- Keeps fingers out of the three gears on the outside of a robot's hand.
- Datum: the palm's flat outer face. The origin is on the wrist axis; x points to the back of the hand, y toward the forearm.
- The face's free edge runs from (−15, 0) by (−20, −58) to (−5, −71); the palm ends at y = −71.
- Two gears, 25.6 mm over the teeth, turn at (10, −60) and (−10.8, −48). A 16 mm pinion turns at (11.3, −40.9).
- Gears and shaft ends reach 9.3 mm out from the face.
- Two M3 threads behind the face, at (−9, −4) and (9, −4), take the palm's own screws, which may hold this part too.
- Load: knocks and children's grip. Indoor use.
- It must come off for access to the gears.
- Yearly need: 60.

The three gear centres form a triangle, so the hood is that triangle grown outward with round corners. Growing it by 13.8 mm gives the larger gears 1 mm of room round their teeth. The roof's inside stands 10.3 mm from the palm, again 1 mm clear.

Walls and roof are 3 mm, and the roof's outer edge is rounded by 2 mm. The side toward the palm is open, because the palm itself closes it, apart from a strip of up to 5.5 mm where the gears overhang the palm's edge. A child's fingertip can press into that strip, and the teeth turn only 5.3 mm behind it, so the cover alone doesn't keep fingers out there. A lip on the hood couldn't pass the gears, so the palm's designer is asked to move the palm's edge out to x = −26 between y = −35 and y = −60. It then reaches under the hood's wall and leaves no gap over 3 mm. Until the palm has that edge, the strip stays open, and the hand mustn't run within children's reach.

An 8 mm foot runs from the hood to the two M3 threads. The palm's two screws, through 3.4 mm holes, hold the cover too, and both lie clear of the gears for a straight driver. But they hold the hood at one end only: a child's pull of 20 N at the far end, 73 mm from the screws, would bend a 4 mm foot so far that the hood lifts about 6 mm off the palm, and 40 N would bring that foot to 50 MPa at the holes, past PA12's strength of about 48 MPa. So the foot is 8 mm thick, and the screws are M3 × 16. 40 N then puts about 12 MPa on the foot at the holes, and its bend lifts the far end by about 2 mm. A thicker foot alone would leave a weak spot where it joins the hood, which is why the walls and roof are 3 mm: 40 N at 50 mm from there puts 2000 N·mm on a roof 33 mm wide, which is up to 160 MPa at 1.5 mm but no more than about 40 MPa at 3 mm.

PA12 is tough enough for knocks at this thickness. Powder printing makes the hood and foot in one piece without supports in the cavity, and 60 a year doesn't justify a mould. The pieces are tumbled and dyed black.

The part in build123d (millimetres):

```python
"""Hand cover. Over the hand's three gears; its foot lies under the palm's screws."""

import math
from collections import namedtuple
from build123d import *

CLEAR = {2: 2.4, 2.5: 2.9, 3: 3.4, 4: 4.5, 5: 5.5, 6: 6.6}
COVER_T, FOOT_T = 3, 8  # the foot holds the hood at one end only
GUARD_GAP = 1
PALM_BLOCK_T = 8
PALM_BOLTS = (-9, 9)
HAND_MODULE, HAND_TEETH, HAND_PINION_TEETH = 0.8, 30, 18
FINGER_AT = (10, -60)
HAND_MOTOR_ANGLE = 86
THUMB_ANGLE = 150
Turned = namedtuple("Turned", "start outside inside", defaults=[()])
HAND_GEAR = Turned(0, [(10, 5), (HAND_MODULE * (HAND_TEETH + 2), 9)], [(5, 9)])
CUT = Mode.SUBTRACT


def polar(r, angle, about=(0, 0)):
    return about[0] + r * math.cos(math.radians(angle)), about[1] + r * math.sin(math.radians(angle))


def holes(d, points):
    """Round holes in the sketch."""
    with Locations(*points):
        Circle(d / 2, mode=CUT)


def rounded(points, radius):
    """A polygon with round corners."""
    if sum(a[0] * b[1] - a[1] * b[0] for a, b in zip(points, points[1:] + points[:1])) < 0:
        points = points[::-1]
    with BuildSketch() as sketch:
        Polygon(*points, align=None)
        if radius:
            fillet(sketch.vertices(), radius)
    return sketch.sketch


HAND_MOTOR_AT = polar(HAND_MODULE * (HAND_TEETH + HAND_PINION_TEETH) / 2, HAND_MOTOR_ANGLE, FINGER_AT)
THUMB_AT = polar(HAND_MODULE * HAND_TEETH, THUMB_ANGLE, FINGER_AT)

room, high = HAND_GEAR.outside[-1][0] / 2 + GUARD_GAP, HAND_GEAR.outside[-1][1] + 0.3 + GUARD_GAP
axes = rounded([FINGER_AT, THUMB_AT, HAND_MOTOR_AT], 0)
with BuildPart() as cover:
    with BuildSketch():
        offset(axes, room + COVER_T)
    extrude(amount=high + COVER_T)
    fillet(cover.faces().sort_by(Axis.Z)[-1].edges(), 2)
    with BuildSketch():
        add(rounded([(-14, 0), (-14, -40), (22, -40), (14, 0)], 3))
        holes(CLEAR[3], [(y, -PALM_BLOCK_T / 2) for y in PALM_BOLTS])
    extrude(amount=FOOT_T)
    with BuildSketch():
        offset(axes, room)
    extrude(amount=high, mode=CUT)

result = cover.part
```
